- Keep a 16 mm slider upright while it makes 32 mm strokes, up to 2,100 a minute, for 800 hours.
- Datum: top face of the 10 mm plate that carries this part, on the slider's axis.
- The plate has a 32.4 mm bore and M5 threads at (±18, ±18) mm.
- The slider runs in two bought bronze bushes, 16 × 22 × 30 mm, pressed in. An oil-soaked felt tube, 22 mm outside, sits between them and must be refillable from the rear.
- The connecting rod pushes the slider sideways with up to 100 N, 64 mm below the datum.
- Below, the slider's fork rises to −14 mm. Above 98 mm, a bellows folds and unfolds round the slider.
- Between 66 and 72 mm up, it passes a fixed rubber ring of 38 mm bore. The drive floats 3 mm each way and shouldn't rub there.
- 300 a year.

The side push acts well below the guide, so the distance between the bushes matters most. I set them at the two ends of a 106 mm tube, with their middles 76 mm apart. The lower one then carries 100 × 145 / 76 = 191 N, or 191 / (16 × 30) = 0.4 MPa. Closer together, both would carry more.

The part is round throughout, so it is turned from 6061 aluminium, with the bore for both bushes on one axis. The bronze does the rubbing.

- **Outside, 32 mm.** That is the most that passes the 38 mm ring with 3 mm of float. With the bushes' 22 mm bore it leaves a 5 mm wall.
- **Spigot, 10 mm long.** It centres the guide in the plate, has a bevelled end to find the bore, and stays 4 mm above the fork.
- **Flange, 64 × 8 mm.** It takes the four M5 screws.
- **Oil hole, 3 mm, at 43 mm height.** It meets the middle of the felt from the rear.

The model, in build123d:

```python
"""Guide."""

from build123d import *

HEAD_T = 10
GUIDE_D, GUIDE_H, GUIDE_FLANGE, OIL_HOLE = 32, 96, (64, 8), (3, 43)
BUSH = (16, 22, 30)  # pressed in on a mandrel, which sizes the bore
GUIDE_SCREWS = [(x, y) for x in (-18, 18) for y in (-18, 18)]
SUB = Mode.SUBTRACT


def rounded(*corners):
    """A polygon from corners (x, y) or (x, y, radius)."""
    with BuildSketch() as s:
        Polygon(*[c[:2] for c in corners], align=None)
        for x, y, r in sorted((c for c in corners if c[2:]), key=lambda c: c[2]):
            fillet(s.vertices().sort_by_distance((x, y))[0], r)
    return s.sketch


def holes(places, d, plane=Plane.XY, depth=400):
    """Cuts holes into the current part, to both sides of the plane."""
    with Locations(*[plane.location * Pos(p) for p in places]):
        Cylinder(d / 2, 2 * depth, mode=SUB)


def turned(*corners):
    """A round piece about z, from the corners (radius, z) of its half section."""
    with BuildPart() as p:
        with BuildSketch(Plane.XZ):
            add(rounded(*corners))
        revolve(axis=Axis.Z)
    return p.part


(wide, thick), r, bore = GUIDE_FLANGE, GUIDE_D / 2, BUSH[1] / 2
with BuildPart() as p:
    add(turned((bore, -HEAD_T), (r - 1, -HEAD_T), (r, 1 - HEAD_T), (r, 0), (wide / 2, 0), (wide / 2, thick), (r, thick, 1), (r, GUIDE_H - 1),
               (r - 1, GUIDE_H), (bore, GUIDE_H)))
    holes(GUIDE_SCREWS, 5.5)
    holes([(0, OIL_HOLE[1])], OIL_HOLE[0], Plane.XZ.offset(-r), r)

result = p.part
```
